This part carries the electronics, cells and sensor head of a tracked teaching robot, about 0.3 kg in all. It hangs between two aluminium walls, 128.2 mm apart inside. Positions are x rearward and y from the centre line.

- **Walls:** M3 screws at x -9.5 and 20.5 each side, in horizontal slots. The carrying surface lies 6.6 mm above their axis.
- **Main board, above:** M3 standoffs at x -21.5 and 70.5, y ±38.5.
- **Battery holder, below:** 60 x 77 mm, M3 screws at x 34.5, y ±31.
- **Line sensor, below:** M3 standoffs at x -91.5, y ±10.
- **Servo:** body 22.8 x 12.2 mm, centred at x -82.3 and passing through the surface. It goes in with its lead attached. M2 standoffs sit 27.8 mm apart along x.
- **Lead:** a plug of 17.2 x 5.6 mm must pass upward between servo and main board.

Indoor use; 4,000 a year.

A flat plate with two folded flanges does the job: 5052-H32 sheet, 1.9 mm, laser-cut, bent and anodised. The plate is 87 mm wide, enough for the board's standoffs at ±38.5. Only two wings, each 50 mm long, reach out to the walls, so leads can pass beside the plate elsewhere.

Each wing folds down into a 12 mm flange. The screw holes end 1.2 mm from the bend and would be pulled oval if cut first, so they are drilled after folding. The flanges measure 127.7 mm across, 0.5 mm less than the gap between the walls; at the full 128.2 mm there would be no play for folding errors. The screws draw the walls in against the flanges.

The nose narrows to 62 mm and ends 4.8 mm beyond the front servo screw. The servo window is 24 x 12.7 mm, longer than the body so that the case can be tipped in behind its lead. It runs into the two M2 holes.

An oval of 10 x 25 mm at x -44.5 passes the plug: where the plug's corners lie, the oval is still 7.3 mm wide. Further 3 mm holes are spare.

CAD program (CadQuery, mm):

```python
"""Deck."""

import cadquery as cq

LEFT, RIGHT = -1, 1
SIDES = (LEFT, RIGHT)
SHEET = 1.9  # the stock gauge nearest to 2
BEND_R = 1.9
M2_HOLE, M3_HOLE = 2.2, 3.2
CORNER_R = 1
SHARP_R = 0.4
SHELL_HALF, ROOF_Z = 66, 96
WALL_IN = SHELL_HALF - SHEET
WALL_SLOTS_Z = (43, 33.8)
DECK_Z, DECK_HALF = 49.6, 43.5
DECK_PLAY = 0.5  # between the walls, both sides together, for folding errors
DECK_X = (-101, 74.5)
DECK_NOSE_HALF, DECK_NOSE_L = 31, 12.5
DECK_NOTCH_X, DECK_NOTCH_DEPTH = (-76.5, -74.5, -67.5, -64), 3.5
WING_X, FLANGE_H = (-19.5, 30.5), 12
DECK_SCREWS_X = (-9.5, 20.5)
DECK_OVAL = ((-44.5, 0), (10, 25))
DECK_SPARE_HOLES = [(x, s * y) for x, y in (*((-80.3 + 5 * k, 30.5) for k in range(4)), (-51.5, 38.5), (-82, 18)) for s in SIDES] + [(-68, -11), (67.5, 0)]
DECK_SPARE_D = 3
PAN_X = -77
SERVO_L = 22.8
SERVO_W = 12.2
SERVO_HOLE_PITCH = 27.8
SERVO_AXIS = 6.1
SERVO_MID = SERVO_AXIS - SERVO_L / 2
SERVO_WINDOW = (SERVO_L + 1.2, SERVO_W + 0.5)  # long enough to tip the case in with its lead
LINE_X = -91.5
LINE_POST_Y = 10
BOARD_POSTS = [(x, s * 38.5) for x in (-21.5, 70.5) for s in SIDES]
HOLDER_X = 34.5
HOLDER_SCREW_Y = 31


def both_halves(half):
    """A closed outline from its +y half."""
    return [*half, *((x, -y) for x, y in reversed(half))]


def channel(half, top, low, length):
    """A sheet folded into an inverted U, running length each way along x."""
    def bar(half, top, r):
        return (
            cq.Workplane("YZ", origin=(0, 0, (top + low) / 2))
            .rect(2 * half, top - low)
            .extrude(length, both=True)
            .edges("|X and >Z")
            .fillet(r)
        )

    return bar(half, top, BEND_R + SHEET).cut(bar(half - SHEET, top - SHEET, BEND_R))


def deck_outline(wing_half):
    a, b, c, d = DECK_NOTCH_X
    notch = DECK_HALF - DECK_NOTCH_DEPTH
    half = ((DECK_X[1], DECK_HALF), (WING_X[1], DECK_HALF), (WING_X[1], wing_half), (WING_X[0], wing_half), (WING_X[0], DECK_HALF),
            (d, DECK_HALF), (c, notch), (b, notch), (a, DECK_HALF), (DECK_X[0] + DECK_NOSE_L, DECK_HALF), (DECK_X[0], DECK_NOSE_HALF))
    return (
        cq.Workplane("XY")
        .polyline(both_halves(half))
        .close()
        .extrude(ROOF_Z)
        .edges("|Z")
        .filter(lambda e: abs(e.Center().y) < wing_half - 1)
        .fillet(CORNER_R)
    )


deck = channel(WALL_IN - DECK_PLAY / 2, DECK_Z, DECK_Z - FLANGE_H, -2 * DECK_X[0]).intersect(deck_outline(SHELL_HALF))

m3_holes = [*BOARD_POSTS, *[(LINE_X, s * LINE_POST_Y) for s in SIDES], *[(HOLDER_X, s * HOLDER_SCREW_Y) for s in SIDES]]
deck = (
    deck.copyWorkplane(cq.Workplane("XY", origin=(0, 0, DECK_Z)))
    .pushPoints(m3_holes)
    .hole(M3_HOLE)
    .pushPoints(DECK_SPARE_HOLES)
    .hole(DECK_SPARE_D)
    .pushPoints([(PAN_X + SERVO_MID, 0)])
    .slot2D(SERVO_HOLE_PITCH + M2_HOLE, M2_HOLE)
    .cutBlind(-FLANGE_H)
    .pushPoints([DECK_OVAL[0]])
    .ellipse(DECK_OVAL[1][0] / 2, DECK_OVAL[1][1] / 2)
    .cutBlind(-FLANGE_H)
)

# window for the micro servo, open to its screw holes
servo_window = (
    cq.Workplane("XY", origin=(PAN_X + SERVO_MID, 0, DECK_Z))
    .box(*SERVO_WINDOW, 2 * FLANGE_H)
    .edges("|Z")
    .fillet(SHARP_R)
)

flange_holes = (
    cq.Workplane("XZ")
    .pushPoints([(x, WALL_SLOTS_Z[0]) for x in DECK_SCREWS_X])
    .circle(M3_HOLE / 2)
    .extrude(SHELL_HALF, both=True)
)

result = deck.cut(servo_window).cut(flange_holes)
```
